Dealers and users identify a robot compensation unit by this marking, which sits in a flat, round-ended pocket of 25 × 10 mm on the side of an 80 mm aluminium cover. The flat lies 37.8 mm from the cover's axis, so the pocket is 2.2 mm deep in the middle but only 0.36 mm deep at 12 mm to either side. Halls are dry with light dust, at 5 to 60 °C, and hands and hoses brush past. Plan for 600 a year.

The marking must stay below the cover's curve, or its ends will be rubbed up. Self-adhesive PET foil, 0.1 mm thick with its adhesive, does that wherever the pocket lets it lie. Laid in the very middle, its ends lie where the pocket is 0.36 mm deep. Laid 0.5 mm to one side, as the pocket allows, one end lies where the pocket is only 0.20 mm deep, and is still 0.1 mm below the curve. Foil of 0.3 mm would stand 0.1 mm proud there.

The outline is 24 × 9 mm with fully round ends. That leaves 0.5 mm all round, enough to lay it in by hand without touching the wall, and there are no corners to lift. A steel-rule die cuts the shape in one stroke and is cheap enough for 600 a year.

CAD program (CadQuery, mm):

```python
"""Label."""

import cadquery as cq

LABEL_L, LABEL_W, LABEL_T = 24, 9, 0.1  # thickness with adhesive; the pocket is only 0.2 deep at an end laid 0.5 off the middle

label = cq.Workplane("XY").slot2D(LABEL_L, LABEL_W).extrude(LABEL_T)

result = label
```
